Each corner of a small tracked carrier's welded hull needs an upright between the lower and the upper side rail. The rails' facing surfaces are 198.6 mm apart; the lower one is 31.75 mm wide and the upper one 44.45 mm, both measured inward from the side wall's inner face. The upright lies against that wall, flush with the end of the frame, where a flat cover closes the hull. At the front corners a 6.35 mm plate lies on the wall and butts against the upright, starting 25.4 mm in from the frame's end and reaching 80 mm up from the lower rail. In the worst case the whole deck load of 1,000 N rests on one corner. The hull works outdoors and gets wet inside. We need 200 a year.

The neighbours set the length at 198.6 mm and the depth at 25.4 mm, so the choice left is the section. I take 25.4 mm square tube in S235 with a 2.1 mm wall, sawn square at both ends. It has flat faces for the wall, the front plate and the end cover, and it lands wholly on both rails. Strength is no issue: 1,000 N on about 190 mm², or 180 mm² where the drain slot is cut, is less than 6 MPa.

Welding shuts both ends, so gas and water need a way out. One slot does both, 4 mm wide and 12 mm high and open at the foot's edge, in the face that looks along the hull, away from the end cover. It sits in the middle of that face, which keeps its edge 4 mm clear of the 6.35 mm plate at the front corners. A 4 mm hole 10 mm above the foot would let the gas out, but its lower edge would be 8 mm up, and water would stand 8 mm deep in the post. The weld at the foot must stop short of the slot on each side, so that it stays open.

The model, in OpenSCAD:

```openscad
// Corner post. It lies along X with its middle at the origin: the foot is the -X end, and the face that looks along the hull is +Z.

$fn = 96;

HULL_BOTTOM = 86;
HULL_TOP = 350;
SKIN_T = 1.9;
TUBE = 25.4;
CROSS = 38.1;
TUBE_WALL = 2.1;
TUBE_R = 3;
FLOOR_Z = HULL_BOTTOM + SKIN_T;
DECK_Z = FLOOR_Z + CROSS;
POST_H = HULL_TOP - TUBE - DECK_Z;
// a slot open at the foot of each post, to let welding gas and water out; the foot's weld stops short of it
VENT_W = 4;
VENT_H = 12;

module rounded_rectangle(w, h, r) {
    offset(r = r)
        square([w - 2 * r, h - 2 * r], center = true);
}

module tube_section(w, h, wall) {
    difference() {
        rounded_rectangle(w, h, TUBE_R);
        rounded_rectangle(w - 2 * wall, h - 2 * wall, TUBE_R - wall);
    }
}

module slot_overall(l, w) {
    hull()
        for (side = [-1, 1])
            translate([side * (l - w) / 2, 0])
                circle(d = w);
}

module corner_post() {
    difference() {
        rotate([90, 0, 90])
            linear_extrude(height = POST_H, center = true)
                tube_section(TUBE, TUBE, TUBE_WALL);
        translate([-POST_H / 2, 0, 0])
            linear_extrude(height = TUBE)
                slot_overall(2 * VENT_H, VENT_W); // its outer half lies beyond the foot
    }
}

corner_post();
```
